Please design the housing that carries a drone's motor at the end of its arm. Origin: where the motor's axis meets the housing's top; x points outward.

- The motor is 28 mm across and 24 long, with a turning bell. Its shaft points up and stands 13.5 mm out of the mounting face; the propeller's collet needs the last 8 mm. Four M3 threads, 3.5 mm deep, lie in pairs 16 and 19 mm apart, on crossed diagonals. Windows in its base need cool air.
- The arm is a 12 mm tube with a 10 mm bore, 13 mm below the top, ending at x -23. It is bonded, and locked by an M3 cone-point screw from above at x -28. Three 1.7 mm leads run from motor to bore.

If the craft tips over, the housing must touch the ground before the bell. Lift is 9.3 N; knocks reach 50 N. The motor may reach 80 °C. Outdoor use. We need 120 a year.

Heat picks the material: ASA softens near 95 °C, above the motor's 80 °C. The pod is printed with its deck on the bed, which gives the motor a flat, solid seat.

The deck is 3 mm thick. That leaves 10.5 mm of shaft above it, enough for the collet, and M3 x 6 screws enter the motor by 3 mm. The motor hangs in a 34 mm pocket, 3 mm clear all round, and ends 27 mm down. The five-sided section, 55 mm wide at the deck, comes to a keel at 28 mm, which meets the ground first.

Four 9 mm ducts from the underside open into the pocket beside the motor's base, and four grooves under the deck bring more air from the 9 mm shaft hole.

The tube's socket is printed with a sloped roof, then drilled to 12.2 mm, 24 mm deep. A 9 mm wide channel takes the leads on to the pocket. An M3 insert holds the set screw.

The model, in CadQuery:

```python
"""Motor pod."""

import math
import cadquery as cq

M3_CLEAR = 3.4
M3_INSERT = 4
LEAD_IN = 0.5
TUBE_D, TUBE_DROP = 12, 13
TUBE_WALL = 1
SOCKET_L = 24
BOND_LINE = 0.1
SOCKET_D, TUBE_BORE = TUBE_D + 2 * BOND_LINE, TUBE_D - 2 * TUBE_WALL
POD_L, POD_IN, POD_W = 75, 47, 55
CHINE_W, CHINE_DROP, KEEL_DROP = 40, 20, 28
SHAFT_HOLE_D, POCKET_D, SET_SCREW_AT = 9, 34, 28
DECK_T = 3
CHANNEL_W = 9
DUCTS = [cq.Vector(x * 20.5, y * 13, 0) for x in (-1, 1) for y in (-1, 1)]
DUCT_D, PORT_D, PORT_DROP, GROOVE_W, GROOVE_H = 9, 8, 7.2, 5, 1.4
MOTOR_SCREWS = [
    (r * math.cos(math.radians(a)), r * math.sin(math.radians(a)))
    for r, a in ((8, 45), (9.5, 135), (8, 225), (9.5, 315))
]  # 16 x 19 motor seat
TUBE_OUT = POD_IN - SOCKET_L


def lying_hole(plane, d, length):
    """A hole that lies in the print: its roof, toward +y, is two slopes and a short bridge"""
    shoulder, bridge = d / 2 * math.sin(math.radians(45)), d / 2 * math.tan(math.radians(22.5))
    return (
        cq.Workplane(plane)
        .moveTo(shoulder, shoulder)
        .threePointArc((0, -d / 2), (-shoulder, shoulder))
        .lineTo(-bridge, d / 2)
        .lineTo(bridge, d / 2)
        .close()
        .extrude(length)
    )


mouth = cq.Plane(origin=(-POD_IN, 0, -TUBE_DROP), xDir=(0, -1, 0), normal=(1, 0, 0))
shoulder = cq.Plane(origin=(-TUBE_OUT, 0, -TUBE_DROP), xDir=(0, -1, 0), normal=(1, 0, 0))
top = cq.Workplane("XY")
deck = cq.Workplane("XY", origin=(0, 0, -DECK_T))

pod = (
    cq.Workplane("YZ", origin=(-POD_IN, 0, 0))
    .polyline([
        (POD_W / 2, 0),
        (-POD_W / 2, 0),
        (-CHINE_W / 2, -CHINE_DROP),
        (0, -KEEL_DROP),
        (CHINE_W / 2, -CHINE_DROP),
    ])
    .close()
    .extrude(POD_L)
)
pod = pod.cut(deck.circle(POCKET_D / 2).extrude(-KEEL_DROP))
pod = pod.cut(top.circle(SHAFT_HOLE_D / 2).extrude(-KEEL_DROP))
# Motor screws
pod = pod.cut(top.pushPoints(MOTOR_SCREWS).circle(M3_CLEAR / 2).extrude(-KEEL_DROP))

pod = pod.cut(lying_hole(mouth, SOCKET_D, SOCKET_L))
lead_in = cq.Solid.makeCone(SOCKET_D / 2 + LEAD_IN, SOCKET_D / 2, LEAD_IN, mouth.origin, mouth.zDir)
pod = pod.cut(cq.Workplane(obj=lead_in))

# Channel for the motor leads, from the pocket to the tube's shoulder
channel = lying_hole(shoulder, TUBE_BORE, TUBE_OUT).union(
    cq.Workplane("XY", origin=(-TUBE_OUT, 0, -TUBE_DROP))
    .box(TUBE_OUT, CHANNEL_W, TUBE_DROP - DECK_T, centered=(False, True, False))
)
pod = pod.cut(channel)
pod = pod.cut(top.center(-SET_SCREW_AT, 0).circle(M3_INSERT / 2).extrude(-TUBE_DROP))

# Cooling: four ducts from the underside and four grooves from the shaft hole bring air to the motor's base; its bell throws it out at the keel
pod = pod.cut(deck.pushPoints(DUCTS).circle(DUCT_D / 2).extrude(-KEEL_DROP))
for length, width in ((POCKET_D - 1, GROOVE_W), (GROOVE_W, POCKET_D - 1)):
    pod = pod.cut(deck.box(length, width, GROOVE_H, centered=(True, True, False)))
for duct in DUCTS:
    port = cq.Plane(origin=(0, 0, -PORT_DROP), xDir=duct.cross(cq.Vector(0, 0, 1)), normal=duct)
    pod = pod.cut(lying_hole(port, PORT_D, duct.Length))

result = pod
```
